A wooden construction kit has plain 2 mm steel rods as hinge pins. Small stops are needed to keep the plates from sliding along them.

- Rod: 2 mm, smooth, nickel plated, with 0.3 mm chamfers at its ends.
- Plates: wood, with 2.3 mm holes. The stop bears on the plate's face and must not pass through.
- At the tightest place, 4 mm of rod stands clear of the plate.
- Side loads are light, as the plates only drift.
- Children push the stops on with their fingers, either way round, and pull them off again for repairs.
- Each kit uses 17, so 340,000 are needed a year.

At 340,000 a year a mould pays for itself, and a soft plastic lets the stop grip without a separate spring or screw. LDPE is chosen because it stretches and recovers.

The grip comes from one narrow ring in the bore, 1.8 mm across and 0.8 mm wide. The rod stretches it by 0.2 / 1.8 = 11%. Its flanks slope out over 0.4 mm a side to a bore of 2.1 mm, of which 0.2 mm is left before each mouth. These two short lands guide the rod without adding to the push. The flanks do add a little, as the first 0.27 mm of each is narrower than the rod. Holding force after repeated use needs a test.

The ring is at mid-length and the bore only widens from there, so two core pins can meet at the ring and draw out freely. Both mouths have a 0.6 mm chamfer, and either end can go first.

At 5.5 mm across it covers the 2.3 mm hole well. Its 3.2 mm length fits on the 4 mm of free rod.

CAD program (CadQuery, mm):

```python
"""Retainer."""

import cadquery as cq

ROD_D = 2
RETAINER_D, RETAINER_L, RETAINER_R = 5.5, 3.2, 0.5
RETAINER_LEAD = 0.6  # the dished mouth
RETAINER_BORE = ROD_D + 0.1
RING_D, RING_W, RING_RAMP = ROD_D - 0.2, 0.8, 0.4  # the ring in a retainer's bore that grips the rod

foot = RING_W / 2 + RING_RAMP
middle = RETAINER_L / 2
retainer = (
    cq.Workplane("XZ")
    .polyline([
        (RETAINER_D / 2, 0),
        (RETAINER_D / 2, RETAINER_L),
        (RETAINER_BORE / 2 + RETAINER_LEAD, RETAINER_L),
        (RETAINER_BORE / 2, RETAINER_L - RETAINER_LEAD),
        (RETAINER_BORE / 2, middle + foot),
        (RING_D / 2, middle + RING_W / 2),
        (RING_D / 2, middle - RING_W / 2),
        (RETAINER_BORE / 2, middle - foot),
        (RETAINER_BORE / 2, RETAINER_LEAD),
        (RETAINER_BORE / 2 + RETAINER_LEAD, 0),
    ])
    .close()
    .revolve(360, (0, 0, 0), (0, 1, 0))
    .edges("%CIRCLE")
    .edges(cq.selectors.RadiusNthSelector(-1))
    .fillet(RETAINER_R)
)

result = retainer
```
